Needed: a piece that holds a servo motor on the back of a reducer, on one axis, inside a robot's shoulder. Distances are from the back face of the reducer's housing, in mm.

- Reducer housing: 115 across, four M5 threads 10 deep on a 100 circle, and a centring recess 76 across and 6.5 deep. It holds grease, which must not creep out at this joint.
- Between the two, a spinning hub 54 across stands out to 13.2 from the housing.
- Motor: 80 square flange, pilot 70 across and 3 high, four M6 screws on a 90 circle from the motor's side. Mass 2.9 kg, peak torque 7.2 N m.
- Reducer, this piece and motor are joined on the bench, and go into the arm through a 115 bore.
- Quantity: 400 a year.

The length follows from what spins inside. The hub reaches 13.2 mm and the motor's pilot takes 3 mm, so a 17.5 mm body leaves 1.3 mm between them. A 62 mm bore gives the hub 4 mm all round.

Everything is concentric, so I turn it from 6061. At 114 mm outside it passes the 115 mm bore. A 75.96 mm spigot centres it in the reducer, and a 70 mm seat takes the motor. A groove on the spigot holds an O-ring of 1.5 mm cord in a 1.2 mm gap, which keeps the grease in.

The two screw patterns are turned 45° to each other. The four M5 heads then stand beside the flat sides of the motor's flange, and the M6 threads lie under its corners, so no counterbores are needed.

CAD program (CadQuery, mm):

```python
"""Motor adapter. The motor's flange bears on z = 0, and z runs toward the reducer, whose housing has its back face at z = 17.5."""

import cadquery as cq

PLAY = 0.04  # off the diameter of a spigot that slides home
LEAD = 0.5  # lead-in chamfers
SERVO_PCD, SERVO_PILOT = 90, 70  # the motor

TAP_DRILL = {6: 5}
CLEAR = {5: 5.5}

ADAPTER_T, ADAPTER_SPIGOT = 17.5, 76
LENGTH = ADAPTER_T + 6
FLANGE_R = 114 / 2
SPIGOT_R = (ADAPTER_SPIGOT - PLAY) / 2
GROOVE_R = 73.6 / 2
PILOT_R = SERVO_PILOT / 2
BORE_R = 62 / 2

# Half section (radius, z): up the outside, then down the bore
profile = [
    (FLANGE_R - LEAD, 0),
    (FLANGE_R, LEAD),
    (FLANGE_R, ADAPTER_T - LEAD),
    (FLANGE_R - LEAD, ADAPTER_T),
    (SPIGOT_R, ADAPTER_T),
    (SPIGOT_R, ADAPTER_T + 2),
    (GROOVE_R, ADAPTER_T + 2),
    (GROOVE_R, ADAPTER_T + 4),
    (SPIGOT_R, ADAPTER_T + 4),
    (SPIGOT_R, LENGTH - LEAD),
    (SPIGOT_R - LEAD, LENGTH),
    (BORE_R + LEAD, LENGTH),
    (BORE_R, LENGTH - LEAD),
    (BORE_R, 4 + LEAD),
    (BORE_R + LEAD, 4),
    (PILOT_R, 4),
    (PILOT_R, LEAD),
    (PILOT_R + LEAD, 0),
]
adapter = cq.Workplane("XZ").polyline(profile).close().revolve(360, (0, 0, 0), (0, 1, 0))

# Through holes for the reducer's screws
adapter_holes = cq.Workplane("XY").polarArray(50, 0, 360, 4).circle(CLEAR[5] / 2).extrude(ADAPTER_T)

# M6 threads for the motor's screws, 14 deep, drilled through the flange
motor_screws = cq.Workplane("XY").polarArray(SERVO_PCD / 2, 45, 360, 4)
adapter_drills = motor_screws.circle(TAP_DRILL[6] / 2).extrude(ADAPTER_T + 1)
adapter_threads = (
    cq.Workplane("XY").polarArray(SERVO_PCD / 2, 45, 360, 4).circle(6 / 2).extrude(14)
)

result = adapter.cut(adapter_holes).cut(adapter_drills).cut(adapter_threads)
```
